Each servo, of 100,000 a year, carries its type marking on top of its black plastic case, in a flat recess 0.3 mm deep. Measured from the end nearer the output, the recess is 6.9 mm long, and it narrows from 12 mm to 9.5 mm at the far end. The marking is put on by hand as the last step of assembly, and has to stay readable and in place through grease, splashes and handling.

A self-adhesive polyester film stands grease and water, and a steel-rule die cuts it cheaply. At 0.1 mm thick it lies 0.2 mm below the rim of the recess, so fingers and packaging don't catch its edge.

I keep it a plain rectangle, 5×9 mm, and don't follow the tapering outline. It then leaves roughly 0.4 mm or more at the narrowest place, enough to set it by hand, and a slight tilt shows less beside the tapering sides than it would beside parallel ones. It can still be seen against the straight end nearer the output, which runs parallel to the label's 9 mm edge. The corners are rounded by 0.2 mm, because sharp ones lift first.

CAD program (FreeCAD, mm):

```python
"""Label. Its origin is the middle of its sticky underside, 3.7 mm from the recess's end nearer the output; x points away from that end."""

import FreeCAD as App
import Part
from FreeCAD import Vector

LABEL = (5, 9, 0.1)

label = Part.makeBox(*LABEL, Vector(-LABEL[0] / 2, -LABEL[1] / 2, 0))
corners = [
    e
    for e in label.Edges
    if abs(e.Vertexes[0].Z - e.Vertexes[-1].Z) > LABEL[2] / 2
]
label = label.makeFillet(0.2, corners)

result = label
Part.show(result)
```
